- Central tray of a 1.2 kg toy truck. Datum: middle of its underside; x to the tail, z up; mm.
- Suspension rods end in 7 mm balls. Lower: (±49, ±35, 0), leaving along x, 31° down. Upper: (±52, ±24, 21), leaving 21° inward, 21° down. In a crash a lower rod pushes up to 120 N, an upper one 70 N.
- A plate at each end below z = 0 and a deck above z = 21 form the other halves of the ball seats. Their 2.5 mm screws: (±40.5, ±35) and (±42, ±26).
- Battery 53 × 73 × 14.8 (x, y, z), changed from below. Its plug pair, 5.2 × 22 × 10.2, lies ahead of it; leads rise to the board at y = 21 to 32.
- Battery door: M2.5 × 4 insert at (37, 0, 0).
- Board 76 × 36, underside at z = 20, screws at (±34, ±13).
- Slide switch 12.7 × 6.9 × 8, lever through the rear wall at z = 17.4.
- Sand, dust; 50,000 a year.

The battery loads from below and the board from above, so I fold one ABS moulding both ways: a bay open downward in the middle, and a room open upward at each end. Both draw straight along z. The studded panels, sunk 0.6 mm into the bay's side walls, do not, so the mould needs a slide on each side.

The battery is 73 mm wide, so the bay is 78 wide outside. The rest is 60 wide and 115 long, which reaches the upper ball seats. Walls are 1.8 mm.

The rim lies at z = 21, level with the upper balls, so each seat splits there. The lower balls sit in corner lugs 3 mm thick. A 5.2 mm bore opens the top of each seat, so the 7 mm ball bears over 2.3 mm of that depth, where its round outline covers about 15 mm². A 120 N push is then 120 / 15 = 8 MPa, which ABS bears even without the plate's half of the seat.

Two ribs of 1.6 mm keep the battery off its plug, and a slot in the bay's roof passes the leads. Ribs at the rear wall form a pocket for the switch. The screw bosses are cored, those for deck and board from both ends. The hole for the insert is 3.45 mm wide.

CAD program (CadQuery, mm):

```python
"""Tub."""

import math
import cadquery as cq

WALL, DRAFT, PLATE = 1.8, 0.6, 3
PILOT = 2
BOSS = 5.4
BALL = 7
BALL_PLAY = 0.3
NOTCH = 4.9
CUP_BOSS = 10.4
SEAT_BORE = 5.2
LOWER_ON_TUB, UPPER_ON_TUB = (49, 35, 0), (52, 24, 21)
TUB_H = UPPER_ON_TUB[2]
TUB_END = 57.5
TUB_HALF = 30
BAY_END = 32
BAY_HALF = 39
BAY_H = 15.2
PANEL, PANEL_STUDS, PANEL_PITCH = (23, 12.5, 11), 4, 11.5  # side panels: from the middle to the centre of each round end, height of the centre line, and width
DECK_SCREW = (42, 26)
LINK_PLATE_SCREW = (40.5, 35)
DOOR_SCREW = (37, 0)
BATTERY, BATTERY_X = (53, 73, 14.8), 3.3  # five IEC AA cells of 14.5 x 50.5 side by side, with straps and sleeve
PIGTAIL_WAY = (21, 32)
BOARD_Z = 20
BOARD_SCREW = (34, 13)
SWITCH_BODY = (12.7, 6.9, 8)
SWITCH_X = 47.5
SWITCH_Z = 17.4
BOTH = (-1, 1)


def heading(a, b):
    """The direction from a to b in plan, in degrees."""
    return math.degrees(math.atan2(b[1] - a[1], b[0] - a[0]))


def both_sides(points):
    """Points on the +y side, followed by their mirror images."""
    return [*points, *((x, -y) for x, y in reversed(points) if y)]


def shape(points, r=0):
    wire = cq.Wire.makePolygon([cq.Vector(x, y, 0) for x, y in points], close=True)
    return wire.fillet2D(r, wire.Vertices()) if r else wire


def rect(x0, x1, y0, y1, r=0):
    x0, x1 = sorted((x0, x1))
    y0, y1 = sorted((y0, y1))
    return shape([(x0, y0), (x1, y0), (x1, y1), (x0, y1)], r)


def pad(outline, z0, z1, draft=DRAFT):
    """Extrudes an outline from z0 to z1; it narrows on the way by the draft."""
    wire = outline.moved(cq.Location(cq.Vector(0, 0, z0)))
    return cq.Workplane("XY").add(wire).toPending().extrude(z1 - z0, taper=draft)


def peg(at, d, z0, z1, draft=DRAFT):
    """A round boss or hole, d across at z0; it narrows toward z1 by the draft."""
    base, way, high = cq.Vector(at[0], at[1], z0), cq.Vector(0, 0, z1 - z0), abs(z1 - z0)
    tip = d / 2 - high * math.tan(math.radians(draft))
    if draft:
        return cq.Workplane(obj=cq.Solid.makeCone(d / 2, tip, high, base, way))
    return cq.Workplane(obj=cq.Solid.makeCylinder(d / 2, high, base, way))


def pilot(at, z0, z1):
    """The cored hole for a tapping screw, with its lead-in at z0."""
    lead_in = peg(at, PILOT + 0.7, z0, z0 + math.copysign(0.4, z1 - z0), 45)
    return peg(at, PILOT + 0.08, z0, z1).union(lead_in)


def socket(body, at, side, toward, notch, reach=8, flare=0.3):
    """Half a ball socket in the boss on that side (+1 above) of the parting: the seat, and the notch in which the neck swings."""
    x, y, z = at
    near, far = NOTCH / 2 - 3 * flare, NOTCH / 2 + (reach - 3) * flare
    # the notch is straight as far as 3 from the ball's centre, and flares from there
    mouth = pad(rect(0, reach, -NOTCH / 2, NOTCH / 2), z, z + side * notch, 0.6).union(
        pad(shape([(0, -near), (reach, -far), (reach, far), (0, near)]), z, z + side * notch, 0.6)
    )
    mouth = mouth.rotate((0, 0, 0), (0, 0, 1), toward).translate((x, y, 0))
    seat = cq.Workplane("XY", origin=at).sphere((BALL + BALL_PLAY) / 2)
    return body.cut(seat).cut(mouth)


def cup_boss(body, at, z0):
    """The boss for half a ball socket, rising from z0, and its cored bore."""
    return body.union(peg(at, CUP_BOSS, z0, at[2], 0.5)).cut(peg(at, SEAT_BORE, at[2], z0))


def ball_cover(body, at, side, toward, flare=0.3, thick=PLATE):
    """The other half of a ball socket, right through a plate."""
    body = body.cut(peg(at, SEAT_BORE, at[2], at[2] + side * thick, 0))
    return socket(body, at, side, toward, thick, flare=flare)


def corners(point):
    return [(a * point[0], b * point[1], *point[2:]) for a in BOTH for b in BOTH]


TUB_PLAN = shape(both_sides([(TUB_END, TUB_HALF), (BAY_END, TUB_HALF), (BAY_END, BAY_HALF), (-BAY_END, BAY_HALF), (-BAY_END, TUB_HALF), (-TUB_END, TUB_HALF)]), 2.6)


def outward(at, angle):
    """The heading of a link from its socket on the chassis; angle is how far it points in toward the middle."""
    return heading((0, 0), (math.copysign(1, at[0]), -math.copysign(math.tan(math.radians(angle)), at[1])))


roof, inner = BAY_H + WALL, BAY_END - WALL
tub = pad(TUB_PLAN, 0, TUB_H, 0.5)
tub = tub.cut(pad(TUB_PLAN.offset2D(-WALL, "intersection")[0], TUB_H, roof, 0.5))
for a in BOTH:
    tub = tub.cut(pad(rect(a * BAY_END, a * (TUB_END - WALL - 0.1), WALL + 0.1 - TUB_HALF, TUB_HALF - WALL - 0.1, 0.8), roof, WALL, 0.5))
    for b in BOTH:
        tub = tub.union(pad(rect(a * (BAY_END - 1), a * (LOWER_ON_TUB[0] + 5.5), b * (TUB_HALF - 1), b * (LOWER_ON_TUB[1] + 5.5), 1.5), 0, PLATE, 0))
tub = tub.cut(pad(rect(-inner, inner, WALL + 0.1 - BAY_HALF, BAY_HALF - WALL - 0.1, 1), 0, BAY_H, 0.5))
front = BATTERY_X - BATTERY[0] / 2 - 0.4
for b in BOTH:  # these keep the battery off its plug
    tub = tub.union(pad(rect(front - 1.6, front, b * (BAY_HALF - 1), b * (BAY_HALF - 7)), BAY_H, 2, 0.5))
tub = tub.cut(pad(rect(0.5 - inner, front, *PIGTAIL_WAY, 1), BAY_H, roof, 0))
for at in corners(UPPER_ON_TUB):
    tub = tub.union(pad(rect(at[0], math.copysign(TUB_END - 1.2, at[0]), at[1], math.copysign(TUB_HALF - 1.2, at[1])), WALL, TUB_H, 0.5))
    tub = cup_boss(tub, at, WALL)
    tub = socket(tub, at, -1, outward(at, 20), 7)
for at in corners(LOWER_ON_TUB):
    tub = ball_cover(tub, at, 1, outward(at, 0))
for at in corners(LINK_PLATE_SCREW):
    tub = tub.union(peg(at, BOSS, PLATE, 7.8)).cut(pilot(at, 0, 6.6))
for at in corners(DECK_SCREW):
    tub = tub.union(peg(at, BOSS + 0.6, WALL, TUB_H, 0.5))
    tub = tub.cut(pilot(at, TUB_H, TUB_H - 8)).cut(peg(at, 3, 0, TUB_H - 9.5))
for at in corners(BOARD_SCREW):
    tub = tub.union(peg(at, BOSS + 0.4, WALL, BOARD_Z, 0.5))
    tub = tub.cut(pilot(at, BOARD_Z, BOARD_Z - 8)).cut(peg(at, 3, 0, BOARD_Z - 9.5))
for b in BOTH:  # the panel on each side
    tub = tub.cut(
        cq.Workplane("XZ", origin=(0, b * (BAY_HALF + 1), PANEL[1]))
        .slot2D(2 * PANEL[0] + PANEL[2], PANEL[2])
        .extrude(b * 1.6, taper=20)
    )
    for k in range(PANEL_STUDS):
        x = (k - (PANEL_STUDS - 1) / 2) * PANEL_PITCH
        stud = cq.Solid.makeCone(3, 3 - 0.7 * math.tan(math.radians(30)), 0.7, cq.Vector(x, b * (BAY_HALF - 0.6), PANEL[1]), cq.Vector(0, b, 0))
        tub = tub.union(cq.Workplane(obj=stud))
tub = tub.union(peg(DOOR_SCREW, 7.2, WALL, 7))
tub = tub.cut(peg(DOOR_SCREW, 3.45, 0, 5.5, 0))  # the hole for an M2.5 heat-set insert, whose knurl of 3.9 melts into it
wide, low, wall = SWITCH_BODY[0] / 2 + 0.1, SWITCH_Z - SWITCH_BODY[1] / 2 - 0.1, TUB_END - 1
tub = tub.union(pad(rect(SWITCH_X - 1.7, SWITCH_X - 0.1, -wide - 1, wide + 1), WALL, SWITCH_Z - 1.2, 0.5))  # the switch's pocket
for b in BOTH:
    tub = tub.union(pad(rect(SWITCH_X - 1.7, wall, b * wide, b * (wide + 1.6)), WALL, TUB_H - 1, 0.5))
    tub = tub.union(pad(rect(SWITCH_X - 1, wall, b * 2.4, b * 3.8), WALL, low, 0.5))
tub = tub.cut(pad(rect(TUB_END - 3, TUB_END + 1, -4.6, 4.6), TUB_H, SWITCH_Z - 2, 1))

result = tub
```
